A model servo needs an upper cover that closes its gear train, supports the output shaft and mounts the servo. x is from the case's middle toward the output, z from the servo's base; sizes in mm.

- Sits on a 40.5 x 20.2 rim at z 26, over 1.2 high lips that span 38.4 x 18.1: one 10 long at the middle of each end, and two 7 long on each side, at x ±11.4.
- Panel face at z 27.3, cut-out 41 x 20.6; fixings up to Ø4 on 48.7 x 10.
- Bearing 10 outside, 2.5 wide, at x 10.15, z 36.8 to 39.3: 180 N sideways. Its Ø6 shaft passes up through the cover to the horn.
- Ø3.2 x 1.8 knurled bushes at x -1.05 and -10.2, undersides at z 36.6.
- Output wheel Ø17.6, top at z 33.7. Its lug, 22 degrees wide, radius 5.4 to 7.6, reaches z 36.3 and must stop at 100 degrees each way from +x, under 250 N.
- Other gears, on pins in the bushes: at x -1.05, Ø15.7 up to z 27.3 and Ø14.7 from z 34.15 to 36.35; at x -10.2, Ø15.1 up to z 29.3 and Ø10.2 up to z 33.7. Their hubs and pinions end at z 36.5.
- Four 2 mm thread-forming screws from below on 36 x 15.7, tips at z 32.2; two 18 mm long from above at x 3.1, y ±8.1, into holes in the case below that end at z 19.2.
- Label 11.5 x 15.8 x 0.2 on top, its middle at x -7.6.
- A horn sweeps above z 41.
- 100,000 yearly.

With a wheel 17.6 mm wide in a body that must pass a 20.6 mm cut-out, the side walls can only be about 1 mm. PA6-GF30 is stiff enough at that thickness, and injection moulding forms the seats, stops and flanges together. The mould parts at the underside of the flanges.

The bearing seat is 9.96 mm, so the outer ring presses in. A 13 mm ring round it leaves 1.5 mm of wall above the roof. A rib ties the seat to both bush bosses along the line of shafts.

Two blocks hang beside the bearing seat and meet the lug face to face. At 250 N on 2.2 x 2.3 mm they see about 50 MPa.

The flanges are 2.5 mm thick with a gusset each. Their 4.5 mm holes open to the ends, since a closed hole would leave 0.65 mm of plastic. Half posts carry the upper screws' clamping force down to the rim, and corner posts have 1.6 mm pilot holes.

CAD program (FreeCAD, mm):

```python
"""Top cover."""

import math
import FreeCAD as App
import Part
from FreeCAD import Vector

LENGTH, WIDTH, HEIGHT = 40.5, 20.2, 40.5
CORNER_R = 0.8
DRAFT = 0.5
WALL, SIDE_WALL, ROOT_R = 1.2, 1.0, 0.4
DECK_Z = 26.0  # seam of top cover and middle case
LEAD_IN = 0.3
FLANGE_Z, FLANGE_T, FLANGE_LENGTH, FLANGE_TIP_W, FLANGE_R = 27.3, 2.5, 54.5, 19.6, 2.0
MOUNT_PITCH, MOUNT_D, MOUNT_SLOT = (48.7, 10.0), 4.5, 2.5  # standard servo mounting pattern
GUSSET_LENGTH, GUSSET_H, GUSSET_T = 4.3, 1.8, 1.0
SHOULDER_Z, ROOF_Z, EDGE_R = 36.4, 38.8, 0.25
HOUSING_W, HOUSING_D, HOUSING_BLEND = 19.4, 19.95, 8.0
SLOPE_FOOT_X, SLOPE_TOP_X = -19.8, -17.6
PAD_X, PAD_SIZE, PAD_Z, PAD_RIM, PAD_R = -7.6, (12.6, 16.9), 39.8, 0.35, 0.6
LABEL_T, LABEL_PLAY = 0.2, 0.2
BUMP_D, BUMP_Z, BUMP_BLEND = 5.0, 39.7, 0.8
RING_D, RING_Z, CAP_D, SHAFT_HOLE_D = 13.0, 40.1, 10.8, 6.2
RIBS, RIB_T, RIB_REACH, RIB_H = 6, 0.9, 9.8, 1.1
BOSS_Z = 36.6  # underside of the bearing and bush seats
STOP_T, STOP_Z = 2.5, 34.0
PILOT_D = 1.6
CLEAR_D = 2.2
TOP_SCREW_X, TOP_SCREW_Y, TOP_SCREW_Z = 3.1, 8.1, 38.0
CASE_SCREW_PITCH, POST_D = (36.0, 15.7), 4.0
NOTCH_R = 2.05
PINION_2, WHEEL_3 = (0.3, 13, 0.5), (0.3, 48, -0.5)
PINION_3, OUTPUT_WHEEL = (0.4, 13, 0.55), (0.4, 43, -0.55)
OUTPUT_X = (LENGTH - WIDTH) / 2
CENTRE_X = OUTPUT_X - PINION_3[0] * (PINION_3[1] + OUTPUT_WHEEL[1]) / 2
FAR_X = CENTRE_X - PINION_2[0] * (PINION_2[1] + WHEEL_3[1]) / 2  # far pin and motor
TRAVEL, OVERTRAVEL = 90, 10  # commanded each way from neutral, and further to the hard stops
BREAK = 0.15
BUSH_D = 3.2
BUSH_L = 1.8
BUSH_PRESS = 0.08
BUSH_BOSS_D = 5.0
UPPER_BEARING = (6.0, 10.0, 2.5)
PLASTIC_PRESS = 0.04
RELIEF = 0.2
END_PLAY = 0.2
LUG_ANGLE = 22
X_AXIS, Z_AXIS = Vector(1, 0, 0), Vector(0, 0, 1)


def lean(height, angle=DRAFT):
    """How far a drafted wall moves over a height."""
    return height * math.tan(math.radians(angle))


def ring_step(bearing):
    """Radial thickness of either ring of a ball bearing."""
    return (bearing[1] - bearing[0]) / 6


CEILING_Z = ROOF_Z - WALL
UPPER_BEARING_Z = BOSS_Z + END_PLAY
CASE_SCREWS = [(sx * CASE_SCREW_PITCH[0] / 2, sy * CASE_SCREW_PITCH[1] / 2) for sx in (1, -1) for sy in (1, -1)]
TOP_SCREWS = [(TOP_SCREW_X, side * TOP_SCREW_Y) for side in (-1, 1)]


def arc(start, end, centre):
    """Arc from start to end, the short way round the centre."""
    middle = (start + end) * 0.5 - centre
    return Part.Arc(start, centre + middle.normalize() * (start - centre).Length, end)


def rectangle(length, width, r=0, x=0, y=0):
    """Corners (x, y, radius) of a rectangle about a point."""
    return [(x + sx * length / 2, y + sy * width / 2, r) for sx, sy in ((-1, -1), (1, -1), (1, 1), (-1, 1))]


def outline(corners, z, inset=0):
    """Wire round counter-clockwise corners (x, y, radius), with every side moved in by the inset."""
    points = [Vector(x, y, z) for x, y, r in corners]
    bends = []
    for i, point in enumerate(points):
        before = (point - points[i - 1]).normalize()
        after = (points[(i + 1) % len(points)] - point).normalize()
        turn = before.x * after.y - before.y * after.x
        spread = 1 + before.dot(after)
        corner = point + Vector(-before.y - after.y, before.x + after.x, 0) * (inset / spread)
        r = corners[i][2]
        if r:
            r -= math.copysign(inset, turn) if inset >= 0 else -math.copysign(-inset, turn)
        reach = r * abs(turn) / spread
        start, end = corner - before * reach, corner + after * reach
        centre = start + Vector(-before.y, before.x, 0) * math.copysign(r, turn)
        bends.append((start, end, centre, r))
    edges = []
    for i, (start, end, centre, r) in enumerate(bends):
        if r:
            edges.append(arc(start, end, centre).toShape())
        edges.append(Part.LineSegment(end, bends[(i + 1) % len(bends)][0]).toShape())
    return Part.Wire(edges)


def drafted(corners, z, height, angle=DRAFT):
    """Prism up or down from an outline, its sides leaning in by the angle."""
    return Part.makeLoft([outline(corners, z), outline(corners, z + height, lean(abs(height), angle))], True, True)


def slab(points, thickness):
    """Prism of an (x, z) side view, centred on the XZ plane."""
    corners = [Vector(x, -thickness / 2, z) for x, z in points]
    return Part.Face(Part.makePolygon(corners + corners[:1])).extrude(Vector(0, thickness, 0))


def round_top(shape, z, r):
    """Fillet all edges that lie at the top height z."""
    return shape.makeFillet(r, [e for e in shape.Edges if e.CenterOfMass.z > z - 0.001])


def disc_outline(corners, centre, radius, blend):
    """Wire through the corners and round a disc, joined by an arc about the blend point and its mirror image."""
    upper = centre + (blend - centre).normalize() * radius
    lower = Vector(upper.x, -upper.y, upper.z)
    edges = [Part.LineSegment(p, q) for p, q in zip(corners, corners[1:])]
    edges.append(arc(corners[-1], lower, Vector(blend.x, -blend.y, blend.z)))
    edges.append(Part.Arc(lower, centre + Vector(radius, 0, 0), upper))
    edges.append(arc(upper, corners[0], blend))
    return Part.Wire([e.toShape() for e in edges])


def hollow(length, width, post_r, mouth_z, floor_z):
    """Inside of a case part, drafted from its mouth, with a screw post grown into each corner."""
    a, b, r = length / 2, width / 2, 2 * ROOT_R
    px, py = CASE_SCREW_PITCH[0] / 2 - post_r, CASE_SCREW_PITCH[1] / 2 - post_r
    plan = [
        (a, -py, r), (a, py, r), (px, py, post_r), (px, b, r),
        (-px, b, r), (-px, py, post_r), (-a, py, r), (-a, -py, r),
        (-px, -py, post_r), (-px, -b, r), (px, -b, r), (px, -py, post_r)]
    return round_top(drafted(plan, mouth_z, floor_z - mouth_z), floor_z, ROOT_R)


def housing_plan(inset, z, draft=0):
    """Raised gear housing: straight at the label end, a disc round the output."""
    half, radius, blend = HOUSING_W / 2 - inset - draft, HOUSING_D / 2 - inset - draft, HOUSING_BLEND + draft
    x = OUTPUT_X - math.sqrt((radius + blend) ** 2 - (half + blend) ** 2)
    end = SLOPE_FOOT_X + draft
    corners = [Vector(x, half, z), Vector(end, half, z), Vector(end, -half, z), Vector(x, -half, z)]
    return disc_outline(corners, Vector(OUTPUT_X, 0, z), radius, Vector(x, half + blend, z))


def end_slope(inset):
    """What the sloped end takes off the gear housing."""
    run, rise = SLOPE_TOP_X - SLOPE_FOOT_X, ROOF_Z - SHOULDER_Z
    x, z = SLOPE_FOOT_X + inset / 2, SHOULDER_Z - inset
    return slab([(x, z), (x + 2 * run, z + 2 * rise), (-LENGTH, z + 2 * rise), (-LENGTH, z)], 2 * WIDTH)


def housing(inset, foot_z, top_z):
    """Drafted gear housing with its sloped end."""
    plans = [housing_plan(inset, foot_z), housing_plan(inset, top_z, lean(top_z - foot_z))]
    return Part.makeLoft(plans, True, True).cut(end_slope(inset))


def bump_plan(z, draft=0):
    """Bump over the centre pin, run into the label pad."""
    left = PAD_X - (PAD_SIZE[0] - LABEL_PLAY) / 2 + draft
    right = PAD_X + (PAD_SIZE[0] - LABEL_PLAY) / 2 - draft
    half, radius, blend = BUMP_D - draft, BUMP_D / 2 - draft, BUMP_BLEND + draft
    y = math.sqrt((radius + blend) ** 2 - (right + blend - CENTRE_X) ** 2)
    corners = [Vector(right, y, z), Vector(right, half, z), Vector(left, half, z),
               Vector(left, -half, z), Vector(right, -half, z), Vector(right, -y, z)]
    return disc_outline(corners, Vector(CENTRE_X, 0, z), radius, Vector(right + blend, y, z))


def gear_room():
    """The hollow of the top cover, less its bosses, ribs and stops."""
    length, width = LENGTH - 2 * SIDE_WALL, WIDTH - 2 * SIDE_WALL
    step_z, pocket_z = SHOULDER_Z - WALL, PAD_Z - LABEL_T - WALL
    limit = housing(WALL, step_z, CEILING_Z)
    limit = limit.fuse(Part.makeBox(LENGTH, WIDTH, step_z, Vector(-LENGTH / 2, -WIDTH / 2, 0)))
    room = hollow(length, width, POST_D / 2, DECK_Z, CEILING_Z).common(limit)
    # the label pad is cored out from below
    core = rectangle(PAD_SIZE[0] - 1.5 * WALL, PAD_SIZE[1] - 2 * WALL, PAD_R, PAD_X)
    room = room.fuse(drafted(core, CEILING_Z, pocket_z - CEILING_Z, 2)).removeSplitter()
    # bearing seat and bush bosses, tied by a rib along the line of centres
    boss_h = pocket_z - BOSS_Z
    bosses = [Part.makeCylinder(UPPER_BEARING[1] / 2 + WALL, boss_h, Vector(OUTPUT_X, 0, BOSS_Z))]
    bosses += [Part.makeCylinder(BUSH_BOSS_D / 2, boss_h, Vector(x, 0, BOSS_Z)) for x in (CENTRE_X, FAR_X)]
    bosses.append(Part.makeBox(OUTPUT_X - FAR_X, RIB_T, boss_h, Vector(FAR_X, -RIB_T / 2, BOSS_Z)))
    bosses += [Part.makeCylinder(POST_D / 2 + 0.3, boss_h, Vector(x, y, BOSS_Z)) for x, y in TOP_SCREWS]
    for boss in bosses:
        room = room.cut(boss)
    # half posts carry the top screws' clamp force down to the deck
    for x, y in TOP_SCREWS:
        post = rectangle(POST_D, 2 * WALL, 0, x, y + math.copysign(WALL - 0.1, y))
        room = room.cut(drafted(post, BOSS_Z, DECK_Z - BOSS_Z))
    # hard stops past the commanded travel: blocks between bearing boss and side wall, which the lug meets face to face
    for side in (1, -1):
        near = UPPER_BEARING[1] / 2 + LEAD_IN + 0.1
        block = rectangle(WIDTH / 4, STOP_T, 0, near + WIDTH / 8, side * STOP_T / 2)
        stop = drafted(block, STOP_Z, CEILING_Z - STOP_Z, -DRAFT)
        stop = stop.rotated(Vector(0, 0, 0), Z_AXIS, side * (TRAVEL + OVERTRAVEL + LUG_ANGLE / 2))
        room = room.cut(stop.translated(Vector(OUTPUT_X, 0, 0)))
    return room.removeSplitter()


flange_top = FLANGE_Z + FLANGE_T
seat_d, seat_z = UPPER_BEARING[1] - PLASTIC_PRESS, UPPER_BEARING_Z + UPPER_BEARING[2]
relief_d, bush_d = UPPER_BEARING[1] - 2 * ring_step(UPPER_BEARING), BUSH_D - BUSH_PRESS

# body, parted at the underside of the flanges
plan = rectangle(LENGTH, WIDTH, CORNER_R)
cover = round_top(drafted(plan, FLANGE_Z, SHOULDER_Z - FLANGE_Z), SHOULDER_Z, EDGE_R)
cover = cover.fuse(Part.Face(outline(plan, FLANGE_Z)).extrude(Vector(0, 0, DECK_Z - FLANGE_Z)))

# mounting flanges with keyhole slots and a gusset each
root, tip = LENGTH / 2 - CORNER_R, FLANGE_LENGTH / 2
flange = drafted(
    [(root, -WIDTH / 2, 0), (tip, -FLANGE_TIP_W / 2, FLANGE_R), (tip, FLANGE_TIP_W / 2, FLANGE_R), (root, WIDTH / 2, 0)],
    FLANGE_Z, FLANGE_T)
for side in (-1, 1):
    y = side * MOUNT_PITCH[1] / 2
    flange = flange.cut(Part.makeCone(
        MOUNT_D / 2 - lean(FLANGE_T), MOUNT_D / 2, FLANGE_T, Vector(MOUNT_PITCH[0] / 2, y, FLANGE_Z)))
    flange = flange.cut(drafted(rectangle(MOUNT_D, MOUNT_SLOT, 0, FLANGE_LENGTH / 2, y), flange_top, -FLANGE_T))
root, tip = LENGTH / 2 - EDGE_R, LENGTH / 2 + GUSSET_LENGTH
gusset = slab([(root, flange_top), (tip, flange_top), (tip, flange_top + 0.2), (root, flange_top + GUSSET_H)], GUSSET_T)
for part in (flange, gusset):
    cover = cover.fuse(part).fuse(part.mirror(Vector(0, 0, 0), X_AXIS)).removeSplitter()

# raised gear housing with its sloped end
cover = cover.fuse(round_top(housing(0, SHOULDER_Z - 2 * EDGE_R, ROOF_Z), ROOF_Z, EDGE_R)).removeSplitter()

# label pad, and the bump over the centre pin
cover = cover.fuse(drafted(rectangle(*PAD_SIZE, PAD_R, PAD_X), ROOF_Z, PAD_Z - ROOF_Z, 2)).removeSplitter()
bump = Part.makeLoft([bump_plan(ROOF_Z), bump_plan(BUMP_Z, lean(BUMP_Z - ROOF_Z, 2))], True, True)
cover = cover.fuse(bump).removeSplitter()
label = rectangle(PAD_SIZE[0] - 2 * PAD_RIM, PAD_SIZE[1] - 2 * PAD_RIM, PAD_R, PAD_X)
cover = cover.cut(Part.Face(outline(label, PAD_Z)).extrude(Vector(0, 0, -LABEL_T)))

# bearing boss with six sloping ribs
ring = Part.makeCone(
    RING_D / 2, RING_D / 2 - lean(RING_Z - ROOF_Z, 2), RING_Z - ROOF_Z, Vector(OUTPUT_X, 0, ROOF_Z))
cap = Part.makeCylinder(CAP_D / 2, HEIGHT - RING_Z, Vector(OUTPUT_X, 0, RING_Z))
cover = cover.fuse(round_top(ring, RING_Z, EDGE_R)).fuse(round_top(cap, HEIGHT, EDGE_R)).removeSplitter()
root = RING_D / 2 - EDGE_R
rib = slab([(root, ROOF_Z - EDGE_R), (RIB_REACH, ROOF_Z - EDGE_R), (RIB_REACH, ROOF_Z + 0.1), (root, ROOF_Z + RIB_H)], RIB_T)
for k in range(RIBS):
    cover = cover.fuse(rib.rotated(Vector(0, 0, 0), Z_AXIS, 360 * k / RIBS).translated(Vector(OUTPUT_X, 0, 0)))
cover = cover.removeSplitter()

# gear room, bearing seat and bush seats
cover = cover.cut(gear_room())
seat = [Vector(OUTPUT_X + d / 2, 0, z) for d, z in (
    (0, BOSS_Z), (seat_d + 2 * LEAD_IN, BOSS_Z), (seat_d, BOSS_Z + LEAD_IN), (seat_d, seat_z), (relief_d, seat_z),
    (relief_d, seat_z + RELIEF), (SHAFT_HOLE_D, seat_z + RELIEF), (SHAFT_HOLE_D, HEIGHT), (0, HEIGHT))]
cover = cover.cut(Part.Face(Part.makePolygon(seat + seat[:1])).revolve(Vector(OUTPUT_X, 0, 0), Z_AXIS, 360))
for x in (CENTRE_X, FAR_X):
    cover = cover.cut(Part.makeCylinder(bush_d / 2, BUSH_L, Vector(x, 0, BOSS_Z)))
    cover = cover.cut(Part.makeCone(bush_d / 2 + BREAK, bush_d / 2, BREAK, Vector(x, 0, BOSS_Z)))

# top screws: a spot face, and a hole that runs down the half post
for x, y in TOP_SCREWS:
    spot = Part.makeCylinder(NOTCH_R, HEIGHT - TOP_SCREW_Z, Vector(x, y, TOP_SCREW_Z))
    hole = Part.makeCone(
        CLEAR_D / 2 + lean(TOP_SCREW_Z - DECK_Z), CLEAR_D / 2, TOP_SCREW_Z - DECK_Z, Vector(x, y, DECK_Z))
    for tool in (spot, hole):
        cover = cover.cut(tool.rotated(Vector(x, y, 0), Z_AXIS, -math.copysign(90, y)))

# pilot holes for the case screws, cored up to the shoulder
depth = SHOULDER_Z - WALL - DECK_Z
for x, y in CASE_SCREWS:
    foot = Vector(x, y, DECK_Z)
    cover = cover.cut(Part.makeCone(PILOT_D / 2 + lean(depth / 4), PILOT_D / 2 - lean(3 * depth / 4), depth, foot))
    cover = cover.cut(Part.makeCone(CLEAR_D / 2, PILOT_D / 2, 2 * LEAD_IN, foot))

result = cover.removeSplitter()
Part.show(result)
```
